Two rocking wheel carriers, one on each side of a tracked chassis, need a common pivot. Distances are from the chassis' middle.

On each side a steel boss, bored 20.05 mm, holds the part from 162 to 221.3 mm; an M8 cup-point set screw bears on it from above at 169. The carrier runs from 223.8 to 346.2 mm on two bronze bushes of 20.05 mm bore, with a 20 mm lip seal at each mouth. A 2 mm thrust washer lies at each end of it. Outside, a 34 mm washer and an M10 bolt keep the carrier on, and it must still turn freely.

The carriers rock 10 degrees each way. A kerb lifts one with 2,200 N at 285 mm, at worst 36.5 mm further out. Grit and water reach the ends. It must come out for repair without cutting. We use 240 a year.

One rod right across serves both carriers. It can be drawn out sideways, which a welded stub can't.

I use 20 mm hardened, ground and hard-chromed shaft as sold, at f7. Bushes and seals get a finished running surface that resists rust, and the lathe only has to cut the ends.

At the boss's face the kerb gives 2,200 N × 63.7 mm = 140 N m. Over a section modulus of 785 mm³ that is 178 MPa, or 281 MPa with the load at its worst place.

The length is 697.4 mm, so each end stands 0.5 mm beyond the outer thrust washer. The retaining washer is therefore clamped on the pin, and the carrier keeps its play. Each end is tapped M10, 24 mm deep, in the soft core under the hardened skin.

The model, in OpenSCAD:

```openscad
// Pivot pin.

$fn = 96;

BOGIE_PLATE = 5;
END_PITCH = 1.5;  // ISO metric pitch of the end thread
EDGE = 0.5;  // lead-in chamfer
DRILL_POINT = 0.18;  // of a 140 degree drill, over its diameter
TRACK_X = 285;
END_THREAD = 10;
END_TAP = 24;
END_DRILL = 30;
BOGIE_STACK = 112;  // a wheel over its collars
FORK_PLAY = 0.4;  // the plates are welded on a gauge so much wider, and the screws draw them in
BOGIE_GAP = BOGIE_STACK + FORK_PLAY;
BOGIE_W = BOGIE_GAP + 2 * BOGIE_PLATE;
THRUST_WASHER = [20.2, 34, 2];
PIN_D = 20;  // hard-chromed rod, sold f7; each runs right across, and can be drawn out
PIN_END_PLAY = 0.5;
PIN_HALF = BOGIE_W / 2 + THRUST_WASHER[2] + PIN_END_PLAY;  // from the track's middle to the pin's end, and to the boss

high = TRACK_X + PIN_HALF;
low = -high;
eps = 0.01;

// An outline of [diameter, z] revolved about Z.
module turned(outline) {
    rotate_extrude()
        polygon([for (p = outline) [p[0] / 2, p[1]]]);
}

// The room of a blind tapped hole, from z = 0 downward.
module tapped_hole(thread, pitch, tap, drill) {
    core = thread - pitch;
    turned([
        [0, eps],
        [thread + 1, eps],
        [thread + 1, 0],
        [thread, -EDGE],
        [thread, -tap],
        [core, -tap],
        [core, -drill],
        [0, -drill - DRILL_POINT * core]
    ]);
}

difference() {
    // The shaft, its outside corners chamfered.
    turned([
        [0, low],
        [PIN_D - 2 * EDGE, low],
        [PIN_D, low + EDGE],
        [PIN_D, high - EDGE],
        [PIN_D - 2 * EDGE, high],
        [0, high]
    ]);

    // A tapped hole in both ends.
    for (a = [0, 180])
        rotate([a, 0, 0])
            translate([0, 0, high])
                tapped_hole(END_THREAD, END_PITCH, END_TAP, END_DRILL);
}
```
